The body of the robot's carton clamp hangs under a mounting plate and carries the clamp's frame 127 mm lower. Origin: tool axis; x: clamping direction.

Above: a 63 mm centring ring reaches 5 mm down, an 8 mm dowel at x = 50 reaches 7.3 mm, six M8 screw heads stand proud on a 100 mm circle, and four M8 bolts come down at (±55, ±98). Below: six M8 screws come up at (±54, ±85) and (25, ±85), two M5 at (-18, ±72) and an M12 end at the origin.

A valve block, 60 x 208 x 97 mm, goes inside. Its cable, air and exhaust lines leave toward +x, to a hose clamp whose axis lies 29 mm under the plate and meets that side at y = 26; the cylinders' hoses and the sensor leads leave at its +y end. An air cylinder sits on each side, on faces 152.4 mm apart, by M6 screws at y = ±43, 106.3 mm below the top; each pulls 1,050 N. About 65 kg hangs below, at up to 2 g. 400 a year.

Plate, frame and cylinders ask for four flat faces round a hollow, which is a rectangular tube. A stock section of 152.4 x 127 mm with 9.5 mm walls fits. Sawn from 6063-T6, it needs no welding and stays square.

I cut it 230 mm long. That covers the bolts at ±98 mm, and the valve block slides in from an open end.

The walls are thick enough to thread, so the M8 screws of the frame and the M6 of the cylinders go straight into them. On top, a 63 mm register is bored 6 mm deep and the dowel hole is reamed. The ring is 23.5 mm long and a sliding fit, so it can sink 1 mm further than its 5 mm, to the register's floor. A register of 5 mm, just the ring's reach, would leave only 0.2 mm above the ring, in the robot's flange, while ring, plate and both recesses can be off by 0.6 mm together. The ring could then hold the tube 0.4 mm off the plate. At 6 mm, 1.2 mm is left, and at worst 0.6 mm; 3.5 mm of wall stays under the register. Six 15 mm holes clear the screw heads, so the tube seats flat on the plate. The four M8 bolts take nuts inside, within reach of the ends. A 38 mm hole in the +x wall lets the lines from the hose clamp in; the others leave by the open +y end.

The part in CadQuery (millimetres):

```python
"""Adapter tube. z = 0 is its underside; FRAME_TOP and CYLINDER_Z count from the top of the mounting plate."""

import cadquery as cq

CLEARANCE = {3: 3.4, 4: 4.5, 5: 5.5, 6: 6.6, 8: 9, 10: 11, 12: 13.5, 16: 17.5, 20: 22}
LEAD = 0.8  # lead-in chamfer

CENTRE = [(0, 0)]
CLAMP_M = (42, 29, 60, 26, 6)
FLANGE_RECESS = 63
FLANGE_CIRCLE = 100
FLANGE_PIN_AT = [(FLANGE_CIRCLE / 2, 0)]
PLATE_T = 12.7
ADAPTER_W, ADAPTER_H, ADAPTER_L, ADAPTER_WALL = 152.4, 127, 230, 9.525
FRAME_TOP = -PLATE_T - ADAPTER_H
FRAME_SCREWS = [(x, y) for x in (-54, 54, 25) for y in (-85, 85)]
VALVE_SCREWS_AT = [(-18, -72), (-18, 72)]
CYLINDER_Z = -119
CYLINDER_PITCH = 86
LINE_WINDOW_Y = 27
LINE_WINDOW_D = 38
TUBE_BOLTS = [(x, y) for x in (-55, 55) for y in (-98, 98)]  # the gripper comes off by these; the plate stays on the flange
ADAPTER_PILOT = 6  # 1 mm deeper than the centring ring's reach, so that the ring can't hold the tube off the plate

top = cq.Workplane("XY", origin=(0, 0, ADAPTER_H))
floor = cq.Workplane("XY", origin=(0, 0, ADAPTER_WALL))
cylinder_side = cq.Workplane("YZ", origin=(ADAPTER_W / 2, 0, CYLINDER_Z - FRAME_TOP))
window_side = cq.Workplane("YZ", origin=(ADAPTER_W / 2, LINE_WINDOW_Y, ADAPTER_H - CLAMP_M[1] - 2))

# Square tube with the centring bore in its top
part = (
    cq.Workplane("XZ", origin=(0, 0, ADAPTER_H / 2))
    .rect(ADAPTER_W, ADAPTER_H)
    .rect(ADAPTER_W - 2 * ADAPTER_WALL, ADAPTER_H - 2 * ADAPTER_WALL)
    .extrude(ADAPTER_L / 2, both=True)
    .copyWorkplane(top)
    .pushPoints(CENTRE)
    .hole(FLANGE_RECESS, ADAPTER_PILOT)
    .faces(">Z")
    .edges("%CIRCLE")
    .chamfer(LEAD)
)

# Top wall: flange bolts, tube bolts and flange pin
part = (
    part.copyWorkplane(top)
    .polarArray(FLANGE_CIRCLE / 2, 30, 360, 6)
    .hole(15, ADAPTER_WALL)
    .pushPoints(TUBE_BOLTS)
    .hole(CLEARANCE[8], ADAPTER_WALL)
    .pushPoints(FLANGE_PIN_AT)
    .hole(8.02, ADAPTER_WALL)
)

# Bottom wall: centre hole, M8 frame threads and valve screws
part = (
    part.copyWorkplane(floor)
    .pushPoints(CENTRE)
    .hole(15, ADAPTER_WALL)
    .pushPoints(FRAME_SCREWS)
    .hole(8, ADAPTER_WALL)
    .pushPoints(VALVE_SCREWS_AT)
    .hole(CLEARANCE[5], ADAPTER_WALL)
)

# Side walls: M6 cylinder threads in both, line window in one
part = (
    part.copyWorkplane(cylinder_side)
    .pushPoints([(-CYLINDER_PITCH / 2, 0), (CYLINDER_PITCH / 2, 0)])
    .hole(6, ADAPTER_W)
    .copyWorkplane(window_side)
    .pushPoints(CENTRE)
    .hole(LINE_WINDOW_D, ADAPTER_WALL)
)

result = part
```
